A small tail propeller on a toy helicopter idles in the draught, undriven, and needs a pivot that stays in for the life of the toy, through falls from 1.5 m. The propeller's hub is 2.3 mm high with a 2.1 mm bore; it turns on the flat top, 3 mm across, of a polypropylene post, which has a 1.55 mm hole 7.2 mm deep that opens into a hollow boom below, still accessible during assembly. Volume is 300,000 a year, and no oil will ever be added.

Running dry against a polypropylene hub calls for acetal, and at this volume a moulded pin is cheaper than a turned one and a separate clip.

The journal is 1.9 mm in diameter, which leaves 0.2 mm of play in the bore, and 2.5 mm long, which leaves 0.2 mm endwise. The propeller can't be pinched however hard the pin is fixed, because the journal's shoulder lands on the post. The 2.7 mm head overlaps the bore by 0.3 mm all round and keeps the propeller on. A shallow dish in its top thins the head.

The 1.4 mm shank goes down through the post. Its end is melted to a head 2.2 mm across and 0.8 mm high under the 1.55 mm hole. That takes no screw or glue, and only breaking the pin gets it out.

CAD program (FreeCAD, mm):

```python
"""Tail pin."""

import math

import FreeCAD as App
import Part
from FreeCAD import Vector

free = 0.1  # between faces that slide on each other
lead_in, small_lead_in = 0.3, 0.2
tail_hub_h = 2.3
tail_journal_d, tail_head_d, tail_head = 1.9, 2.7, 0.7
tail_shank_d, tail_shank, tail_stake = 1.4, 7.2, (2.2, 0.8)  # the pin is staked inside the boom: diameter, height
tail_dish = (1.35, 0.35, 20)  # diameter, depth, taper


def lean(length, angle):
    return length * math.tan(math.radians(angle))


DOWN = Vector(0, 0, -1)


def edges_at(shape, z):
    return [e for e in shape.Edges if abs(e.CenterOfMass.z - z) < 1e-4]


def staked_head(z, d, height):
    """The end of a stud, melted down under z."""
    head = Part.makeCylinder(d / 2, height, Vector(0, 0, z - height))
    return head.makeFillet(small_lead_in, edges_at(head, z - height))


def make_tail_pin():
    journal = tail_hub_h + 2 * free
    top = journal + tail_head
    dish_d, dish, dish_taper = tail_dish
    shank = Part.makeCylinder(tail_shank_d / 2, tail_shank, Vector(0, 0, -tail_shank))
    stake = staked_head(-tail_shank, *tail_stake)
    bearing = Part.makeCylinder(tail_journal_d / 2, journal)
    head = Part.makeCylinder(tail_head_d / 2, tail_head, Vector(0, 0, journal))
    head = head.makeFillet(lead_in, edges_at(head, top))
    pin = shank.multiFuse([stake, bearing, head])
    hollow = Part.makeCone(dish_d / 2, dish_d / 2 - lean(dish, dish_taper), dish, Vector(0, 0, top), DOWN)
    return pin.cut(hollow).removeSplitter()


result = make_tail_pin()
Part.show(result)
```
